Two sliding blocks share one pair of upright rods in a laboratory lift. One carries a comb of sleeves, the other a magnet head. Datum: block middle, x across, y toward the back.

- Ball bushes, 19 outside and 55 long, on rods at x ±40.
- Two 8 mm lead screws at x ±21.5. The block's own nut is at +21.5, entering from below: body 10, two M3 screws at y ±8. The other screw passes freely.
- The second block is the same piece turned half round about z.
- Arms bolt to side faces at x ±52: M4 at y ±13, z 4; 3 mm pins at y ±13, z −8.
- A wall fixing reaches to y −11 at x 0 and must be cleared.
- Load: 140 N up or down, 106 mm in front.
- 800 a year.

The rods, nut and arms must all agree in position, so I mill the block from aluminium, with the upright bores in one set-up, and anodise it. It is 104 x 36 x 40.

The bush bores are 19.03, a slip fit for glue, so the bushes can settle on their rods before it sets. The load's 15 N m goes into the 55 mm bushes as a couple, shared by two. Their balls bear on only about 40 mm and press hardest at the ends, so the couple's arm is two thirds of that, 27 mm, and its force 560 N, or 280 N for each bush. At 7.5 N m each, this is about the static limit of a long 10 mm bush, with nothing to spare: check the maker's moment rating before the bushes are ordered. Both screw positions have a 10.2 bore: one takes the nut, the other clears the passing screw by 1.1 mm. That is what lets one piece serve both ways round.

The side threads and pin holes stand at y ±13, just beyond the bushes; closer in, they would break into the bores. The pins set the arm level and the screws only clamp. A round scoop in the front, 10 mm deep, clears the wall's fixing. The back has the same scoop.

The part in CadQuery (millimetres):

```python
"""Carriage. The nut is below; the magnets' carriage is the same piece turned round."""

import cadquery as cq

DOWEL_TIGHT = 2.98
ROD_X = 40
SCREW_X = 21.5
BUSH_BORE = 19.03
CARRIAGE, ARM_Y, ARM_SCREW_Z, ARM_DOWEL_Z = (104, 36, 40), 13, 4, -8
SIDES = (1, -1)

NUT_SCREWS = [(0, -8), (0, 8)]

w, t, h = CARRIAGE

body = (
    cq.Workplane("XY")
    .box(w, t, h)
    .faces(">Z")
    .workplane(origin=(0, 0, 0))
    .rarray(1, t + 8, 1, 2)  # clears the wall's middle fixing
    .circle(14)
    .cutThruAll()
    .edges("|Z")
    .fillet(1)
)
body = (
    body.faces(">Z")
    .workplane(origin=(0, 0, 0))
    .pushPoints([(s * ROD_X, 0) for s in SIDES])
    .hole(BUSH_BORE)
    .faces(">Z")
    .workplane(origin=(0, 0, 0))
    .pushPoints([(s * SCREW_X, 0) for s in SIDES])
    .hole(10.2)
)

nut_holes = (
    cq.Workplane("XY", origin=(SCREW_X, 0, -h / 2))
    .pushPoints(NUT_SCREWS)
    .circle(3 / 2)
    .extrude(9)
)

arm_holes = (
    cq.Workplane("YZ", origin=(-w / 2, 0, 0))
    .pushPoints([(s * ARM_Y, ARM_SCREW_Z) for s in SIDES])
    .circle(4 / 2)
    .extrude(12)
)
dowel_hole = (
    cq.Workplane("XY")
    .polyline([(0, 0), (0, DOWEL_TIGHT / 2), (9, DOWEL_TIGHT / 2), (9.9, 0)])
    .close()
    .revolve(360, (0, 0), (1, 0))
)
for s in SIDES:
    arm_holes = arm_holes.union(dowel_hole.translate((-w / 2, s * ARM_Y, ARM_DOWEL_Z)))

result = body.cut(nut_holes).cut(arm_holes).cut(arm_holes.mirror("YZ"))
```
